The cover frame of a wafer grinder stands on six levelling feet. Two of them carry the side sills, 565 mm from their front ends, and this part gives such a foot its thread. Datum: the sill's underside.
- Sill: steel tube, 40 mm wide, 80 mm high, 3 mm wall. Its top and bottom are flat over 30 mm between the rounded corners and may be bored to suit.
- Foot: M16 screw from below, normally reaching 38.5 mm above the datum. Levelling may drive it 21 mm higher.
- A lock nut, 24 mm across flats, tightens against the underside.
- Load: the frame and all it carries, estimated at 800 kg. On an uneven floor one foot may bear half of it, 3.9 kN.
- The frame is welded, then painted.
- Production: 240 a year.

A 3 mm tube wall would give M16 only one and a half threads, so the foot needs a thread of its own. I run a sleeve right through the sill and weld it at top and bottom. Both walls then carry the foot and keep it upright.

It is turned from S235 bar, which welds well to the tube. The outside is 27.9 mm, for a 28 mm hole that still lies within the 30 mm flat. That leaves little room beside it for a weld, so both ends have a 1.5 mm chamfer to take the bead. The bead then need not stand proud where the lock nut bears.

Only the lower 40 mm is threaded, two and a half times the screw's diameter. Counting half the thread's surface, 3900 N over π x 14 x 38 / 2 is about 5 MPa. Above that the bore is 18 mm, so the screw can rise freely when the frame is lowered.

CAD program (FreeCAD, mm):

```python
"""Foot sleeve."""

import math
import FreeCAD as App
import Part
from FreeCAD import Vector

GLUE = 0.1  # play in the sill's hole, on the diameter
LEAD = 1.5  # lead-ins
DRILL_POINT = 118
SKIRT = 60  # lower edge of the covers
SHEET = 1.5
TUBE = 40
SILL_Z = (SKIRT + SHEET, SKIRT + SHEET + 80)
FOOT_SLEEVE = (28, 18)


def length(limits):
    return abs(limits[1] - limits[0])


def point_length(d):
    return d / 2 / math.tan(math.radians(DRILL_POINT / 2))


height = length(SILL_Z)
point = point_length(FOOT_SLEEVE[1] - 16)

sleeve = Part.makeCylinder((FOOT_SLEEVE[0] - GLUE) / 2, height)
sleeve = sleeve.makeChamfer(LEAD, [e for e in sleeve.Edges if isinstance(e.Curve, Part.Circle)])

# wide bore from the top, its drill point, and the narrow bore through
sleeve = sleeve.cut(Part.makeCylinder(FOOT_SLEEVE[1] / 2, height - TUBE - point, Vector(0, 0, TUBE + point)))
sleeve = sleeve.cut(Part.makeCone(16 / 2, FOOT_SLEEVE[1] / 2, point, Vector(0, 0, TUBE)))
sleeve = sleeve.cut(Part.makeCylinder(16 / 2, height))

result = sleeve.removeSplitter()
Part.show(result)
```
